A cabinet frame for a 650 kg wafer-processing machine has a horizontal rail at top and bottom of each side. Left and right positions are mirror images; one part for all four is wanted. Sizes run from the rail's middle and centre line.

- It fits between two 80 mm square posts, 1,140 mm apart. Their screw access holes lie 20 mm inboard of the centre line, 20 mm above and below it.
- Bottom: 40 mm square cross members butt on the inner face at -380, 200 and 520 mm, 20 mm below the centre line.
- Top: a beam 40 wide and 80 high butts on the inner face at 160 mm.
- Two 40 mm square uprights meet the rail at 160 mm, 20 mm inboard and outboard of the centre line.
- All these members have an M8 thread in the end, on each core.
- Panels and roof fix along its faces at places settled late.
- Load: 1.5 kN downward at 160 mm.
- 120 a year.

Fixings that are settled late call for slots, so I use extruded 80 x 80 mm slotted profile in 6063-T6, sawn to 1,140 mm. Each member carries an M8 button screw in its end, whose head slides into the rail's slot. A 6.5 mm hole across the rail lets a key through to tighten it. These holes fall inside the 8.2 mm slot mouths, so they take nothing from the outer lips.

The hole pattern is repeated on both sides of the middle. The same rail then serves left and right, top and bottom, at the price of some unused holes.

Two cores at each end are tapped M8, 24 mm deep, in line with the posts' access holes.

The load gives 1,500 x 730 x 410 / 1,140 = 394 N m. Carried only by the outer walls, at least 222 mm² each and 76 mm apart, that is about 23 MPa, far below yield.

The model, in build123d:

```python
"""Side rail, drawn along z about its middle; in the frame its y is up and its -x inboard.
Drilled alike toward both ends, so that one piece serves left and right, top and bottom."""

from build123d import *

def grid(dx, dy, about=(0, 0)):
    """The corners of a rectangle dx by dy; two points if one of the sizes is 0."""
    return sorted({(about[0] + i * dx / 2, about[1] + j * dy / 2) for i in (-1, 1) for j in (-1, 1)})


def row(count, pitch, middle=0):
    return [middle + (k - (count - 1) / 2) * pitch for k in range(count)]


DEPTH = 1300
CELL, POST, POST_RADIUS = 40, 80, 38
SLOT_MOUTH, SLOT_LIP, SLOT_WIDTH, SLOT_DEPTH, CORE_D, CORE_TAP, KEY_HOLE = 8.2, 4.3, 20, 12.2, 6.8, 24, 6.5
OPEN_Y = DEPTH / 2 - POST
MULLION_Y = 160
BEARERS_Y = (-380, 200, 520)
CUT = Mode.SUBTRACT
CENTRE = ((0, 0),)


def both(size):
    return -size / 2, size / 2


def across(axis, span):
    """The sketch plane of a feature that spans along axis; its coordinates are the other two, in x, y, z order."""
    return Plane.XZ.offset(-max(span)) if axis == "Y" else (Plane.YZ if axis == "X" else Plane.XY).offset(min(span))


def boss(d, span, at=CENTRE, axis="Z", mode=Mode.ADD):
    with BuildSketch(across(axis, span)) as outline:
        with Locations(*at):
            Circle(d / 2)
    extrude(outline.sketch, abs(span[1] - span[0]), mode=mode)


def holes(d, span, at=CENTRE, axis="Z"):
    boss(d, span, at, axis, CUT)


def cores(nx, ny):
    return [(x, y) for x in row(nx, CELL) for y in row(ny, CELL)]


def profile(nx, ny, length, round_corner=False):
    """Slotted aluminium section of nx by ny cells, along z and centred on the origin."""
    flank = [(SLOT_MOUTH / 2, 1), (SLOT_MOUTH / 2, -SLOT_LIP), (SLOT_WIDTH / 2, -SLOT_LIP), (SLOT_WIDTH / 2, -7), (4.8, -SLOT_DEPTH)]
    slots = [Pos(x, s * ny * CELL / 2) * Rot(0, 0, 90 - 90 * s) for x in row(nx, CELL) for s in (-1, 1)]
    slots += [Pos(s * nx * CELL / 2, y) * Rot(0, 0, -90 * s) for y in row(ny, CELL) for s in (-1, 1)]
    with BuildSketch(Plane.XY.offset(-length / 2)) as section:
        Rectangle(nx * CELL, ny * CELL)
        corners = section.vertices().sort_by(Axis((0, 0, 0), (1, 1, 0)))
        fillet(corners[:3], 2)
        fillet(section.vertices().sort_by_distance(corners[3])[0], POST_RADIUS if round_corner else 2)
        with Locations(*[s for s in slots if not (round_corner and s.position.X > 0 and s.position.Y > 0)]):
            Polygon(*flank[::-1], *[(-x, y) for x, y in flank], align=None, mode=CUT)
        with Locations(*cores(nx, ny)):
            Circle(CORE_D / 2, mode=CUT)
        if nx > 1:
            Rectangle(14, ny * CELL - 7, mode=CUT)
        if ny > 1:
            Rectangle(nx * CELL - 7, 14, mode=CUT)
        if nx > 1 and ny > 1:
            Rectangle(28, 28, mode=CUT)
    extrude(section.sketch, length)


def tapped_ends(length, at, ends=(-1, 1)):
    for end in ends:
        holes(8, (end * length / 2, end * (length / 2 - CORE_TAP)), at)


with BuildPart() as part:
    profile(2, 2, 2 * OPEN_Y)
    tapped_ends(2 * OPEN_Y, grid(0, CELL, (-CELL / 2, 0)))
    holes(KEY_HOLE, both(POST), grid(CELL, 2 * MULLION_Y), "Y")
    holes(KEY_HOLE, both(POST), [(-CELL / 2, s * y) for y in BEARERS_Y for s in (-1, 1)] + grid(CELL, 2 * MULLION_Y), "X")

result = part.part
```
